Where a robot's forearm meets its roll reducer, the two faces don't fit each other. Design the piece between them.

The reducer's output ring is 142 mm across. A spigot of 86 mm stands 2 mm proud of it, and twelve M5 screws come through on a 132 mm circle, 30° apart. The forearm has matching threads and a centring bore of 100 mm, 6 deep. A 6 mm pin, 64 mm from the axis and midway between two screws, runs from the ring into the forearm and sets their angle.

A fixed neck, bored 143 mm, surrounds the joint and ends 7 mm ahead of the ring's face. The forearm is 144 mm across and must turn clear of it. The piece also holds the front end of a steel cable tube, 30 mm across, on the axis.

The joint carries 575 N m of tilt and 98 N m of torque. 150 a year.

Thickness comes from the neck. It ends 7 mm ahead of the ring, so a disc 8 mm thick at its rim carries the forearm 1 mm clear of it. The disc itself is 142 mm across and turns inside the neck's bore.

The rear has an 86 mm recess, 2.5 mm deep, over the reducer's spigot. The front has a 99.96 mm pilot, 4 mm high, for the forearm's bore. Both are turned about one axis, so the forearm runs true to the reducer.

The recess is 0.5 mm deeper than the spigot is high, so the disc seats on the ring alone. In a recess of only 2 mm, a spigot 0.1 mm higher would hold the disc's rim off the ring, and the screws would bend it. The deeper recess leaves a web of 5.5 mm behind the pilot.

Under 575 N m the hardest-loaded screw sees 4 × 575 / (12 × 0.132) = 1.45 kN. The disc lies in that clamped joint, so I make it of C45, which does not creep under the screws' pressure.

The tube is bonded into a 30 mm bore. Pilot and web together are 9.5 mm long, of which the bore's chamfers leave the bond 8 mm. The pin's hole is 6.6 mm: the pin passes freely and sets ring and forearm directly.

The model, in build123d:

```python
"""J4 output disc. z runs along the axis toward the forearm, and the face of the reducer's ring lies at z = 261."""

import math
from collections import namedtuple
from build123d import *

WRIST_OUT = 675
CAST_BREAK = 1
PITCH = {3: 0.5, 4: 0.7, 5: 0.8, 6: 1, 8: 1.25, 10: 1.5, 16: 2, 40: 1.5}
CLEAR = {3: 3.4, 4: 4.5, 5: 5.5, 6: 6.6, 8: 9, 10: 11, 16: 18}
SLIP = 0.04  # comes off a pilot or hub that slides into an H7 bore, and half of it off a thin shaft
SEAM = 268
J4_RING_D, J4_RING_CIRCLE = 142, 132  # the J4 reducer's output ring
J4_TUBE_SEAT = 30
TUBE_REAR = SEAM + 1 - WRIST_OUT
X, Y, Z = Vector(1, 0, 0), Vector(0, 1, 0), Vector(0, 0, 1)
CENTRE = [(0, 0)]
DOWN = (Align.CENTER, Align.CENTER, Align.MAX)
Facing = namedtuple("Facing", "face outline rise", defaults=[15])
Rim = namedtuple("Rim", "face d")  # the chamfer round the outside of a faced end
Bevel = namedtuple("Bevel", "face outline rise")  # the chamfer along the step that a facing leaves
Pocket = namedtuple("Pocket", "face outline depth")
Bore = namedtuple("Bore", "face d depth spots lead", defaults=[CENTRE, 0])
Holes = namedtuple("Holes", "face spots d depth counter sunk pointed", defaults=[0, 0, False])
Taps = namedtuple("Taps", "face spots d depth through pitch", defaults=[False, None])


def on(origin, way):
    return Plane(origin, x_dir=Y if abs(way.X) > 0.99 else X, z_dir=way)


def under(z):
    return on((0, 0, z), -Z)


def polar(r, angle):
    return r * math.cos(math.radians(angle)), r * math.sin(math.radians(angle))


def ring(count, circle, start=0, at=(0, 0)):
    return [(at[0] + u, at[1] + v) for u, v in (polar(circle / 2, start + 360 * k / count) for k in range(count))]


def corners(outline):
    """An outline is a list of corners (u, v) or (u, v, radius). Gives where each rounding starts, passes and ends."""
    points = [Vector(*c[:2]) for c in outline]
    for before, here, after, corner in zip(points[-1:] + points, points, points[1:] + points[:1], outline):
        a, b, r = (before - here).normalized(), (after - here).normalized(), corner[2] if len(corner) > 2 else 0
        half = math.radians(a.get_angle(b)) / 2
        yield here + a * r / math.tan(half), here + (a + b).normalized() * (r / math.sin(half) - r), here + b * r / math.tan(half)


def profile(outline, plane=Plane.XY):
    clockwise = sum(a[0] * b[1] - a[1] * b[0] for a, b in zip(outline, outline[1:] + outline[:1])) < 0
    bends = list(corners(outline[::-1] if clockwise else outline))
    with BuildSketch(plane) as sketch:
        with BuildLine():
            for (start, middle, end), following in zip(bends, bends[1:] + bends[:1]):
                if (end - start).length > 1e-6:
                    ThreePointArc(start, middle, end)
                if (following[0] - end).length > 1e-6:
                    Line(end, following[0])
        make_face()
    return sketch.sketch


def turned(outline, plane=Plane.XY, mode=Mode.ADD):
    """Revolves an outline of (radius, height) about the plane's z."""
    revolve(profile(outline, Plane(plane.origin, x_dir=plane.x_dir, z_dir=-plane.y_dir)), Axis(plane.origin, plane.z_dir), mode=mode)


def cutter(feature):
    """The room that one feature takes, about its own origin."""
    f = feature
    with BuildPart() as tool:
        if isinstance(f, Facing):
            extrude(profile(f.outline), f.rise)
        elif isinstance(f, Rim):
            turned([(f.d / 2 - CAST_BREAK, 0), (f.d / 2 + 1, -CAST_BREAK - 1), (f.d / 2 + 1, 0)])
        elif isinstance(f, Bevel):
            extrude(profile(f.outline), f.rise, taper=-45)
        elif isinstance(f, Pocket):
            extrude(profile(f.outline), -f.depth)
        elif isinstance(f, Bore):
            mouth = [(f.d / 2, -f.lead), (f.d / 2 + f.lead, 0)] if f.lead else [(f.d / 2, 0)]
            turned([(0, -f.depth), (f.d / 2, -f.depth), *mouth, (0, 0)])
        else:
            Cylinder(f.d / 2, f.depth, align=DOWN)
            if isinstance(f, Holes) and f.counter:
                Cylinder(f.counter / 2, f.sunk, align=DOWN)
            if isinstance(f, Holes) and f.pointed:
                turned([(0, -f.depth), (f.d / 2, -f.depth), (0, -f.depth - 0.3 * f.d)])
            if isinstance(f, Taps) and not f.through:
                pitch = f.pitch or PITCH[f.d]
                Cylinder((f.d - pitch) / 2, f.depth + 3 * pitch, align=DOWN)
    return tool.part


def over(feature, height=0):
    """The places of a feature's spots, so high above its face."""
    return [feature.face.location * Pos(u, v, height) for u, v in (feature.spots if isinstance(feature, (Bore, Holes, Taps)) else CENTRE)]


def machine(*features):
    for feature in features:
        tool = cutter(feature)
        with Locations(*over(feature)):
            add(tool, mode=Mode.SUBTRACT)


TUBE_FACE = on((TUBE_REAR, 0, 0), -X)
TUBE_TAPS = Taps(TUBE_FACE, ring(12, J4_RING_CIRCLE, 15), 5, 13)
TUBE_PIN_AT, TUBE_PIN_D = (0, 64), 6  # clocks the forearm on the J4 reducer


def steps(*rows):
    """One wall of a turned piece, from rows (diameter, from, to, chamfer at from, chamfer at to); a bore's chamfers are negative."""
    points = []
    for d, start, end, *edge in rows:
        a, b = (*edge, 0, 0)[:2]
        points += [(d / 2 - a, start)] * bool(a) + [(d / 2, start + abs(a)), (d / 2, end - abs(b))] + [(d / 2 - b, end)] * bool(b)
    return points


Turned = namedtuple("Turned", "outside inside", defaults=[None])


def lathe(piece):
    inside = piece.inside or [(0, piece.outside[0][1]), (0, piece.outside[-1][1])]
    turned(piece.outside + inside[::-1])


DISC_REAR = 261
J4_OUTPUT_X = 263  # front of the reducer's spigot
J4_RECESS_FLOOR = J4_OUTPUT_X + 0.5  # clear of the spigot, so that the disc seats on the ring
DISC_FRONT = SEAM + 1
J4_DISC = Turned(steps((J4_RING_D, DISC_REAR, DISC_FRONT, 0.5, 0.5), (100 - SLIP, DISC_FRONT, DISC_FRONT + 4, 0, 0.8)), steps((86, DISC_REAR, J4_RECESS_FLOOR, -0.5), (J4_TUBE_SEAT, J4_RECESS_FLOOR, DISC_FRONT + 4, -0.5, -1)))
J4_DISC_HOLES = Holes(under(DISC_REAR), TUBE_TAPS.spots, CLEAR[5], DISC_FRONT - DISC_REAR)
J4_DISC_PIN_HOLE = J4_DISC_HOLES._replace(spots=[TUBE_PIN_AT], d=CLEAR[TUBE_PIN_D])

with BuildPart() as output:
    lathe(J4_DISC)
    machine(J4_DISC_HOLES, J4_DISC_PIN_HOLE)

result = output.part
```
